Four TO-220 power transistors on an amplifier board need a sink that stays below 70 °C in 40 °C air; allow for 4 W in total. Two M2.5 screws come up through the board, 35 mm either side of the middle. Measured from the line through them and from the board's top, the transistors' seat is an upright plane 10 mm in front, with M3 screws at height 18.2 mm, 18.5 and 36 mm either side of the middle. Choke cans begin 14.9 mm behind the line, and the housing roof is 39.5 mm above the board. The housing is 95 mm long in the direction of the screw line, open at both ends, and in use air rises along that direction without a fan. Output is 400 cards a year.

Air moves along the row of transistors, so fins running that way can be extruded in one 6063-T6 profile, sawn to 94 mm. The profile is 20 x 32 mm: a channel open at the back, with four fins above and four below, 1.8 mm thick, with gaps of 4.3 mm.

Its outline is some 208 mm long, but 57 mm of that lies underneath, where the board shuts the gaps and hardly any air passes. The other 151 mm make 0.0142 m² of surface. At 8 W/m²K, 4 W raises it by 35 K, to 75 °C. This is an estimate to be confirmed by test, but by it the sink as drawn misses the 70 °C limit by 5 K.

Before it is made, the profile needs one more fin, 1.8 mm thick, running 30 mm forward from the tip of the front upper fin, flush with the top. There it passes 8 mm above the tallest part in front of the sink, which is 22 mm high, and 7.5 mm below the roof. Its two faces add 60 mm of outline, which makes 0.020 m² of open surface and brings the sink to 65 °C by the same sum.

The web behind the transistors is 4 mm thick. It spreads heat between them and gives the M3 screws eight turns of thread. The lower fins stand on the board, and the M2.5 screws pass between them into the lower shelf. That shelf is only 1.8 mm thick, four turns, so these screws want a light torque. The sink is black anodised to radiate better.

The model, in OpenSCAD:

```openscad
// Heat sink.

$fn = 96;

M25 = 2.5;
M3 = 3;
SINK_W = 20;
SINK_H = 32;
SINK_L = 94;
SINK_WEB = 4;
FIN_T = 1.8;
FIN_H = 6.4;
FINS = 4;
SINK_SCREW_YS = [-35, 35];
FET_YS = [-36, -18.5, 18.5, 36];
FET_Z = 18.2;
FIN_PITCH = (SINK_W - FIN_T) / (FINS - 1);
eps = 0.01;

module rounded_rectangle(w, h, r) {
    offset(r = r)
        square([w - 2 * r, h - 2 * r], center = true);
}

module fin_profile() {
    hull()
        for (y = [FIN_T / 2, SINK_H - FIN_T / 2])
            translate([0, y])
                circle(d = FIN_T);
    // the lower fins stand on flats
    translate([0, FIN_H / 2])
        rounded_rectangle(FIN_T, FIN_H, 0.4);
}

module sink_profile() {
    difference() {
        union() {
            for (i = [0 : FINS - 1])
                translate([(i - (FINS - 1) / 2) * FIN_PITCH, 0])
                    fin_profile();
            translate([0, SINK_H / 2])
                square([SINK_W, SINK_H - 2 * FIN_H], center = true);
        }
        translate([-SINK_WEB, SINK_H / 2])
            rounded_rectangle(SINK_W, SINK_H - 2 * (FIN_H + FIN_T), 0.4);
    }
}

module sink() {
    difference() {
        rotate([90, 0, 0])
            linear_extrude(height = SINK_L, center = true)
                sink_profile();
        for (y = SINK_SCREW_YS)
            translate([0, y, FIN_H - eps])
                cylinder(d = M25, h = FIN_T + 2 * eps);
        for (y = FET_YS)
            translate([SINK_W / 2 - SINK_WEB - eps, y, FET_Z])
                rotate([0, 90, 0])
                    cylinder(d = M3, h = SINK_WEB + 2 * eps);
    }
}

sink();
```
